A bench microscope carries its lamp outside the head. This part holds the lamp and leads its light to a half mirror inside. Distances run from the outer face of the head's side wall.

- Wall: 12 mm thick, hole Ø16.5. The part goes in from outside.
- Optics block: its Ø16 bore starts 51 mm inward and locates the part. An M4 set screw bears on the part from above at 58 mm. The mirror's holder starts at 71 mm.
- Lamp housing: Ø34, about 60 g, internal thread M28 x 1, 9 mm deep. It must unscrew and return to the same place.
- Condenser: Ø17.9, rim 5 mm. Its flat face lies 7 mm inside the housing's mouth, toward the LED. The opposite dome is Ø11.5 and 4 mm high.
- Light way: at least Ø11, without bright reflections.
- A Ø9 pull knob works 2.5 to 21.5 mm outward, 23.5 mm from the lamp's axis. Keep 2 mm clear.
- 120 a year.

The mating diameters share one axis, so the tube is turned, from 6061 aluminium. It weighs about 78 g (28,800 mm³ x 0.0027 g/mm³). Brass would weigh 244 g, most of it hanging outside the wall.

The inner 65 mm are Ø15.95. They enter the block by 14 mm, which puts the set screw halfway along the fit, and end 6 mm short of the mirror's holder. The wall's hole is looser, so the block alone centres the tube. A Ø32 shoulder stops it against the wall.

The Ø32 neck passes the knob with 23.5 - 16 - 4.5 = 3 mm. The Ø37 collar gives the housing a full stop face, but would leave only 0.5 mm beside the knob. It therefore starts at 24 mm, beyond the knob's travel.

A 2 mm undercut lets the housing screw home against the collar. The condenser is cemented into an Ø18 seat, 5 mm deep, and its dome enters the Ø12 bore. Black anodising dulls reflections.

CAD program (CadQuery, mm):

```python
"""Lamp tube."""

import cadquery as cq

HEAD_W = 154
HEAD_X = HEAD_W / 2
PLAY = 0.05  # running fits, taken off the shaft
LEAD_IN = 0.5
UNDERCUT = 1.4  # behind threads of pitch 1

PLUG_D = 16
LAMP_NECK_L = 28
LAMP_NECK_D = 32
LAMP_COLLAR_D = 37
LAMP_COLLAR_T = 4
LAMP_THREAD_D = 28
LAMP_RELIEF = 2
LAMP_PLUG_L = HEAD_X - 12
LENS_D = 18
LENS_T = 5
FIELD_D = 12

tube = (  # M28 x 1
    cq.Workplane("XY", origin=(0, 0, -LAMP_PLUG_L))
    .circle((PLUG_D - PLAY) / 2).extrude(LAMP_PLUG_L)
    .faces(">Z").workplane().circle(LAMP_NECK_D / 2).extrude(LAMP_NECK_L - LAMP_COLLAR_T)
    .faces(">Z").workplane().circle(LAMP_COLLAR_D / 2).extrude(LAMP_COLLAR_T)
    .faces(">Z").workplane().circle((LAMP_THREAD_D - UNDERCUT) / 2).extrude(LAMP_RELIEF)
    .faces(">Z").workplane().circle(LAMP_THREAD_D / 2).extrude(LENS_T)
    .faces("<Z or >Z").edges().chamfer(LEAD_IN)
)
tube = tube.faces(">Z").workplane().cboreHole(FIELD_D, LENS_D, LENS_T)  # seat of the condenser

result = tube
```
